When a palletizing robot swings past its limit, a sliding steel post runs into this part, which must stop the arm and may be ruined doing so. One end stands in a round blind seat, 40.3 mm across and 4 mm deep. The part lies level, and retaining compound holds it in the seat. Measured from that seat's floor, the post's flat face must first touch the part at 105 mm, and can then follow it for 71 mm at most. The face is 53 mm wide and covers at least 21 mm on every side of the seat's axis. The part lies in a channel 60 mm wide, centred on the same axis. The post's foot reaches 30 mm ahead of its face and passes 24.6 mm below that axis.

The drive can lean on it with 30 kN, which must leave no mark. A full-speed crash, with the drive cut off, comes at 0.5 m/s and brings 6.9 kJ, and the surrounding parts bear no more than 160 kN. The hall is dusty and unheated. Each robot has two, so 300 are needed a year, plus spares.

Crushing a tube lengthwise takes up much energy in little room at a fairly even force, and little more than a sawn length does it. A coil spring or rubber block would throw the arm back.

The seat sets the outside at 40 mm, and the first contact sets the length at 105. The wall is what remains to choose. At 4 mm the section is π/4 x (40² - 32²) = 452 mm². In S235 it yields at 452 x 235 = 106 kN, three and a half times the drive's push. At that force 6.9 kJ needs 65 mm, inside the 71 allowed. A 3 mm wall yields at 82 kN and would need 84 mm, so the post would run out of travel.

The tube is seamless and annealed, so that it folds in rings and does not split along a weld. The ends are sawn square and the piece is zinc-plated. The first peak must stay under 160 kN, or 354 MPa on this section; a press test on samples should confirm that and the folding, and that the folds clear the post's foot, which passes 4.6 mm under the tube. The press must strike at the crash's 0.5 m/s. A slow press would show too low a peak: 0.5 m/s squeezes 105 mm of tube at about 5 a second, and mild steel then yields some 1.65 times as high. That makes 1.65 x 106 = 175 kN, so the tube as drawn misses the 160. A groove 1 mm deep must be turned round it near the free end, to start the first fold at a lower force. The 330 mm² left there still yields at 78 kN, well above the drive's 30. The samples for the press must have this groove, and show whether it brings the peak under 160 kN.

The part in build123d (millimetres):

```python
"""Crush tube. Seamless and annealed, so that it folds in rings."""

from build123d import *

CRUSH_D = 40
CRUSH_WALL = 4
CRUSH_LENGTH = 105


def spun(points):
    """A section of (radius, z) revolved about z."""
    points = [p for p, q in zip(points, points[1:] + points[:1]) if p != q]
    return Solid.revolve(Face(Wire.make_polygon([(r, 0, z) for r, z in points])), 360, Axis.Z)


def annulus(bore, d, low, high):
    return [(bore / 2, low), (d / 2, low), (d / 2, high), (bore / 2, high)]


points = annulus(CRUSH_D - 2 * CRUSH_WALL, CRUSH_D, 0, CRUSH_LENGTH)

with BuildPart() as piece:
    add(spun(points))

result = piece.part
```
